Hold a line camera on the mast of a model racing car, so that it can be tilted by hand and then stays put. The camera is a 22 × 20 mm board with a lens in front, 9 g in all, fixed by two M2 × 12 screws from behind, 18 mm apart, that need at least 4 mm of thread in the lens holder beyond the 1.6 mm board. A ribbon socket stands 2.5 mm out from the back of the board, 6 to 10 mm below its middle. The mast offers a tongue 4 mm thick with a crosswise M3 × 14 pivot bolt and locknut. Two flats on the tongue's front limit the tilt, and expect a flat stop 5.5 mm from the pivot. We build one a year.

The tilt has to hold by friction, so the bracket is a fork that the pivot bolt squeezes onto the tongue. Nylon suits cheeks that must flex a little, and powder printing makes the single piece without supports.

The fork is 9 mm wide, which leaves two cheeks of 2.5 mm, rounded to a 4 mm radius about the pivot. Their inner edges are chamfered by 0.3 mm, to open over the tongue. The slot's floor is 5.5 mm from the pivot and is itself the tilt's stop.

In front lies a bar of 23 × 9 × 2.5 mm. Being 9 mm wide, it ends above the ribbon socket. Two bosses, 4.8 mm across, lift the board 3 mm off the bar, clear of its solder joints. Bar, boss and board take 7.1 mm of the screws, so 4.9 mm reach the lens holder. The camera's weight, some 20 mm from the pivot, turns it with under 2 N mm, which the bolt holds easily.

The model, in build123d:

```python
"""Lower bracket. The origin is on the pivot, whose bolt lies along x; z runs forward to the camera, and y up."""

from build123d import *

SIDES = (-1, 1)  # the camera's two screws, toward -x and +x
UP = (Align.CENTER, Align.CENTER, Align.MIN)
CUT = Mode.SUBTRACT
M2_CLEAR = 2.4
M3_CLOSE = 3.2
LEAD_IN = 0.3
SPACER_D = 5
TONGUE_T = 4
FORK_W = 9
FORK_R = 4
BAR_Z = 5.5
BAR_T = 2.5
BAR_W = 9
LOWER_BAR_L = 23
LOWER_BOSS_H = 3
CAMERA_PITCH = 18
length = LOWER_BAR_L
boss_h = LOWER_BOSS_H
spare_holes = []

screws = [(s * CAMERA_PITCH / 2, 0, BAR_Z) for s in SIDES]
with BuildPart() as bracket:
    with BuildSketch(Plane.YZ):
        Circle(FORK_R)
        Rectangle(2 * FORK_R, BAR_Z, align=(Align.CENTER, Align.MIN))
        Circle(M3_CLOSE / 2, mode=CUT)
    extrude(amount=FORK_W / 2, both=True)
    Box(TONGUE_T, 2 * BAR_W, 2 * BAR_Z, mode=CUT)
    # The cheeks spring by the printer's scatter; their lead-in opens them over the tongue
    chamfer(bracket.edges().filter_by(GeomType.CIRCLE).filter_by(lambda e: e.radius > FORK_R - 0.1 and abs(e.center().X) < TONGUE_T / 2 + 0.1), LEAD_IN)
    with BuildSketch(Plane.XY.offset(BAR_Z)):
        RectangleRounded(length, BAR_W, 3)
        for x in spare_holes:
            with Locations((x, 0)):
                Circle(M2_CLEAR / 2, mode=CUT)
    extrude(amount=BAR_T)
    with Locations(*screws):
        Cylinder(SPACER_D / 2 - 0.1, BAR_T + boss_h, align=UP)
        Cylinder(M2_CLEAR / 2, BAR_T + boss_h, align=UP, mode=CUT)

result = bracket.part
```
